A small toy car runs on four wheels that a child pushes onto plastic axles and pulls off again. This part carries the tyre.

Datum: the wheel's mid-plane and axis.
- Axle: cross-shaped, 4.78 mm over the arms, arms 1.86 mm wide. It passes right through and ends 9.0 mm outboard. The wheel must slide on by hand and then stay put.
- Tyre: soft, 14 mm wide, with a free bore of 17.4 mm. It grips with two beads, each 2.3 mm wide, at its outer edges. Between them its inside opens to 24 mm. The beads must not wander inward.
- Inboard, a gear on the same axle ends 7.0 mm from the mid-plane and turns with the wheel.
- Loads: up to 35 N when a child leans on the car, and 0.078 N m when the wheel is held against the motor.
- Needed: 80,000 a year.

The grip on the axle decides the hub. To let it spring, two half-moon openings run through the 9.6 mm hub and leave a 4 mm bar across it. The bar's two ends act as jaws. They stand 4.75 mm apart on a 4.78 mm axle, while the other arm of the bore opens into the half moons and runs clear. That grip of 0.03 mm is less than ordinary moulding scatters, so the moulds for wheel and axle must each hold 0.01 mm; otherwise some wheels come loose and others stick.

The hub is 7.8 mm long, to keep the wheel square on its axle, and a 1.3 mm web joins it to the outer ring. The ring is 14 mm wide and 1.6 mm thick. Its seats measure 17.8 mm, so the tyre's beads are stretched by 0.4 mm. Between them a land rises to 19 mm and keeps the beads at the edges.

Injection-moulded ABS suits the springing jaws. The mould parts on the crest of the land, where the tyre hides the line, and the land falls away to both sides as draft. Six 1.9 mm holes pierce the web.

CAD program (build123d, mm):

```python
"""Rim."""

import math
from build123d import *

PITCH = 8
GAP = 0.1  # taken off each end of the hub
DRAFT = 0.5
CROSS_D = 4.9  # a cross bore clears the axle's flanks and two of its crests
CROSS_ARM = 1.92
JAW_D = 4.72  # two jaws spring on the other crests: a part slides along with 3 to 17 N
STIFF_JAW_D = 4.75  # for a stiffer hub, as in this wheel
HUB_L = PITCH - 2 * GAP
WHEEL_W = 14
RIM_D = 17.8
RIM_BORE = 14.6
RIM_LAND_D = 19  # holds the beads apart
RIM_WEB_Z = 3.2
RIM_WEB = 1.3
RIM_HUB_D = 9.6
RIM_MOON_D = 7.4
RIM_JAW = 4
RIM_HOLES = 6
RIM_HOLE_D = 1.9
RIM_HOLE_R = 5.85
TYRE_BEAD = 2.3
SLOPE = math.tan(math.radians(DRAFT))


def cross_bore(jaws=JAW_D):
    """The jaws are the ends of the arm along x. The other arm is longer, and leaves the hub room to spring."""
    with BuildSketch() as section:
        for turn, d in ((0, jaws), (90, CROSS_D)):
            with BuildSketch(mode=Mode.PRIVATE) as arm:
                Rectangle(2 * d, CROSS_ARM, rotation=turn)
                Circle(d / 2, mode=Mode.INTERSECT)
            add(arm.sketch)
    return section.sketch


half, land, web = WHEEL_W / 2, WHEEL_W / 2 - TYRE_BEAD, RIM_WEB_Z - RIM_WEB
bore, hub, foot = RIM_BORE / 2, RIM_HUB_D / 2, RIM_WEB_Z - HUB_L
lean = 2 * SLOPE
with BuildPart() as part:
    with BuildSketch(Plane.XZ):
        Polygon((0, foot), (hub - lean * (web - foot), foot), (hub, web), (bore - lean * (half + web), web), (bore, -half), (RIM_D / 2, -half),
                (RIM_D / 2, -land), (RIM_LAND_D / 2 - lean * land, 0.3 - land), (RIM_LAND_D / 2, 0), (RIM_LAND_D / 2 - lean * land, land - 0.3), (RIM_D / 2, land),
                (RIM_D / 2, half), (bore, half), (bore - lean * (half - RIM_WEB_Z), RIM_WEB_Z), (0, RIM_WEB_Z), align=None)
    revolve(axis=Axis.Z)
    with PolarLocations(RIM_HOLE_R, RIM_HOLES):
        Hole(RIM_HOLE_D / 2)
    for side in (-1, 1):  # the two half moons, which let the hub's jaws spring
        with BuildSketch(Plane.XY.offset(foot)):
            Circle(RIM_MOON_D / 2)
            with Locations((0, side * (RIM_JAW + RIM_MOON_D) / 2)):
                Rectangle(RIM_MOON_D, RIM_MOON_D, mode=Mode.INTERSECT)
        extrude(amount=HUB_L, taper=DRAFT, mode=Mode.SUBTRACT)
    extrude(cross_bore(STIFF_JAW_D), WHEEL_W, both=True, mode=Mode.SUBTRACT)

result = part.part
```
